In an overload clutch, eight balls sit between two spring-loaded plates. The part wanted here carries the balls round and passes their torque to a shaft. On overload the balls climb out of the plates' seats and slide on to the next, again and again.

- Balls: 6 mm, evenly spaced on a 38 mm circle, free to move along the axis.
- Plates: 5.2 mm apart at rest, 6 mm while slipping. The part lies between them and must touch neither.
- Shaft: hardened and tempered, 25 mm across, with two flats 22.2 mm apart. The part must slide on it.
- Housing round it: 51 mm bore, turning relative to the part during a slip.
- Torque: 7.6 N m in normal work, 10 N m when slipping.
- Greased, -30 to 65 °C; 100,000 a year.

A flat ring with eight holes and a flatted bore carries the balls and turns the shaft, and a progressive die pierces and blanks it in one pass. The balls and the shaft's edges press on small areas, so it is 16MnCr5, case-hardened.

The thickness is 2.5 mm, which leaves 1.35 mm to each plate at rest, but only while the ring lies midway. Alone on the shaft, it could slide those 1.35 mm and rub on a plate, and the balls would then bear on the rims of their holes. So an acetal washer of 25.2 x 31 x 1.2 mm goes on the shaft at each side of it, which makes two more pieces in each clutch. The two leave 0.3 mm of play at rest and 1.1 mm while slipping: the ring stays at least 1.2 mm from either plate, and the balls stay on the walls of their holes. At 10 N m each ball pushes with 10 / 0.019 / 8 = 66 N. It touches the wall of its hole on a strip only 0.1 mm high and 1.4 mm long, with a Hertzian peak near 930 MPa. The flats are pressed as hard: the torque acts at two opposite corners of the shaft, 11.5 mm apart along the flats, with 10 / 0.0115 = 870 N at each. The play tilts the flats by 0.75°, so each corner bears on a strip only some 0.35 mm wide, at about 1,000 MPa. Only if the corners wore until half of each flat bore would the peak fall to near 180 MPa. Balls and corners both set the need for a hard surface.

The ball holes are 6.1 mm, so the balls can rise and fall. The bore is 25.2 mm with 22.35 mm across its flats, a sliding fit on the shaft. With 50 mm outside, 0.5 mm remains to the housing.

The metal outside the holes is 2.95 mm wide, and inside them 3.35 mm. Both exceed the thickness, so the die's punches pierce cleanly.

CAD program (FreeCAD, mm):

```python
"""Ball ring."""

import math
import FreeCAD as App
import Part
from FreeCAD import Vector


def polar(r, degrees):
    return r * math.cos(math.radians(degrees)), r * math.sin(math.radians(degrees))


BALLS = 8
BALL_D = 6
BALL_R = 19
BALL_RING = (50, 2.5)  # an acetal washer, 1.2 thick, at each side keeps it off the plates
BALL_PLACES = [polar(BALL_R, 360 * (k + 0.5) / BALLS) for k in range(BALLS)]
SHAFT_D = 25
SHAFT_FLATS = 22.2


def two_flats(d, flats):
    r = d / 2
    y = flats / 2
    x = math.sqrt(r**2 - y**2)
    section = Part.Wire([
        Part.Arc(Vector(x, -y, 0), Vector(r, 0, 0), Vector(x, y, 0)).toShape(),
        Part.LineSegment(Vector(x, y, 0), Vector(-x, y, 0)).toShape(),
        Part.Arc(Vector(-x, y, 0), Vector(-r, 0, 0), Vector(-x, -y, 0)).toShape(),
        Part.LineSegment(Vector(-x, -y, 0), Vector(x, -y, 0)).toShape(),
    ])
    return Part.Face(section)


def ball_ring_bore():
    return two_flats(SHAFT_D + 0.2, SHAFT_FLATS + 0.15)


cage = Part.makeCylinder(BALL_RING[0] / 2, BALL_RING[1])
cage = cage.cut(ball_ring_bore().extrude(Vector(0, 0, BALL_RING[1])))
for x, y in BALL_PLACES:
    cage = cage.cut(Part.makeCylinder(BALL_D / 2 + 0.05, BALL_RING[1], Vector(x, y, 0)))

result = cage
Part.show(result)
```
